A talking toy's voice leaves through a round opening in its white ABS chest, and this piece covers that opening: it has to let the sound of a 43 mm cone out and keep fingers, and any rod of 3 mm or more, off the thin film behind. It goes in from the front, into a recess 44.8 mm across and 2.2 mm deep whose floor is a ledge open to 42.7 mm at its narrowest, and it must stay below the recess's rim so that a fall of 850 mm lands on the chest. The toy lives indoors, and 100,000 are needed a year.

Sound wants open area and the cone wants cover, so I use many small holes: 76 of 2 mm, which is 239 mm² in all. They stand on a 4.2 mm square pitch, leaving 2.2 mm of material between neighbours. The rows hold 4 to 10 holes, and the outermost hole ends 20.9 mm from the centre, inside the ledge's 21.3 mm, so none is blocked.

The disc is 44.6 mm across, which leaves 0.1 mm all round, and 1.3 mm thick, which puts its face 0.9 mm below the rim. The ledge carries its edge, where it is cemented. It is moulded in white ABS like the chest, so solvent cement bonds the two. All holes run straight through, so the mould needs no slides. A shallow flute, 1.4 mm wide and 0.3 mm deep, runs along each row.

The part in build123d (millimetres):

```python
"""Grille."""

import math
from collections import namedtuple
from functools import partial
from build123d import *

DRAFT = 1.0
GRILLE_D = 44.6
GRILLE_ROWS, GRILLE_PITCH, GRILLE_HOLE = (4, 6, 8, 10, 10, 10, 10, 8, 6, 4), 4.2, 2.0
GRILLE_T, GRILLE_FLUTE = 1.3, (1.4, 0.3)  # a flute along each row: wide, deep
Round = namedtuple("Round", "u v d")
AXES = {"x": Vector(1, 0, 0), "y": Vector(0, 1, 0), "z": Vector(0, 0, 1)}


def tan(degrees):
    return math.tan(math.radians(degrees))


def rect(u0, u1, v0, v1, r=0):
    return [(u0, v0, r), (u1, v0, r), (u1, v1, r), (u0, v1, r)]


def flipped(outline):
    return outline._replace(u=-outline.u) if isinstance(outline, Round) else [(-p[0], *p[1:]) for p in outline[::-1]]


def sketch(outline, inset=0.0):
    """The face of a circle, or of corners (u, v) or (u, v, radius), moved in by inset."""
    if isinstance(outline, Round):
        return Face(Wire.make_circle(outline.d / 2 - inset, Plane(origin=(outline.u, outline.v, 0))))
    if sum(a[0] * b[1] - b[0] * a[1] for a, b in zip(outline, outline[1:] + outline[:1])) < 0:
        outline = outline[::-1]
    spots, corners = [Vector(*p[:2]) for p in outline], []
    for k, spot in enumerate(spots):
        come, go = (spot - spots[k - 1]).normalized(), (spots[(k + 1) % len(spots)] - spot).normalized()
        bend = math.atan2(come.cross(go).Z, come.dot(go))
        inward = Vector(-come.Y - go.Y, come.X + go.X).normalized()
        spot += inward * (inset / math.cos(bend / 2))
        r = max(outline[k][2] - math.copysign(1, bend) * inset, 0) if len(outline[k]) > 2 and outline[k][2] else 0
        reach, rise = r * abs(math.tan(bend / 2)), math.copysign(r / math.cos(bend / 2) - r, bend)
        corners.append((spot - come * reach, spot + inward * rise, spot + go * reach) if r > 0.05 else (spot,))
    edges = []
    for corner, following in zip(corners, corners[1:] + corners[:1]):
        if len(corner) == 3:
            edges.append(Edge.make_three_point_arc(*corner))
        if (following[0] - corner[-1]).length > 1e-6:
            edges.append(Edge.make_line(corner[-1], following[0]))
    return Face(Wire(edges))


def pad(axis, start, end, *outlines, draft=DRAFT, inset=0.0, tip=False, mode=Mode.ADD):
    """Extrudes outlines along an axis, narrowing by the draft; with tip they give the size at the end.
    Outlines are (y, z) for x, (x, z) for y and (x, y) for z."""
    way, long = math.copysign(1, end - start), abs(end - start)
    hand = -way if axis == "y" else way
    plane = Plane(AXES[axis] * start, AXES["y" if axis == "x" else "x"] * hand, AXES[axis] * way)
    faces = [sketch(o if hand > 0 else flipped(o), inset - tip * long * tan(draft)) for o in outlines]
    add(plane * extrude(faces, amount=long, taper=draft, mode=Mode.PRIVATE), mode=mode)


cut = partial(pad, mode=Mode.SUBTRACT)


def keep(axis, *outlines, inset=0.0):
    """Trims the piece to an outline as seen along an axis."""
    pad(axis, -400, 400, *outlines, draft=0, inset=inset, mode=Mode.INTERSECT)


def turn(axis, profile, *centres, mode=Mode.ADD):
    """Revolves a profile of (radius, place along the axis) about each centre."""
    solid = revolve(Plane.XZ * sketch(profile), Axis.Z, mode=Mode.PRIVATE)
    origin = {"x": lambda u, v: (0, u, v), "y": lambda u, v: (u, 0, v), "z": lambda u, v: (u, v, 0)}[axis]
    add([Plane(origin(*c), AXES["y" if axis == "x" else "x"], AXES[axis]) * solid for c in centres or [(0, 0)]], mode=mode)


def peg(axis, root, end, d, *centres, lead=0.3, draft=0.0):
    """A peg or boss, d across at its chamfered tip."""
    way, r = math.copysign(1, end - root), d / 2
    turn(axis, [(0, root), (r + abs(end - root) * tan(draft), root), (r, end - way * lead), (r - lead, end), (0, end)], *centres)


def rounds(d, *centres):
    return [Round(*c, d) for c in centres]


rows, (wide, deep) = [(k - 4.5) * GRILLE_PITCH for k in range(len(GRILLE_ROWS))], GRILLE_FLUTE
holes = [((k - (n - 1) / 2) * GRILLE_PITCH, z) for z, n in zip(rows, GRILLE_ROWS) for k in range(n)]
with BuildPart() as p:
    peg("y", 0, -GRILLE_T, GRILLE_D, draft=DRAFT)
    with BuildPart(mode=Mode.SUBTRACT):
        pad("y", -GRILLE_T, deep - GRILLE_T, *[rect(-GRILLE_D, GRILLE_D, z - wide / 2, z + wide / 2) for z in rows], draft=45)
        keep("y", Round(0, 0, GRILLE_D - 1.6))
    cut("y", -2, 1, *rounds(GRILLE_HOLE, *holes), draft=0)

result = p.part
```
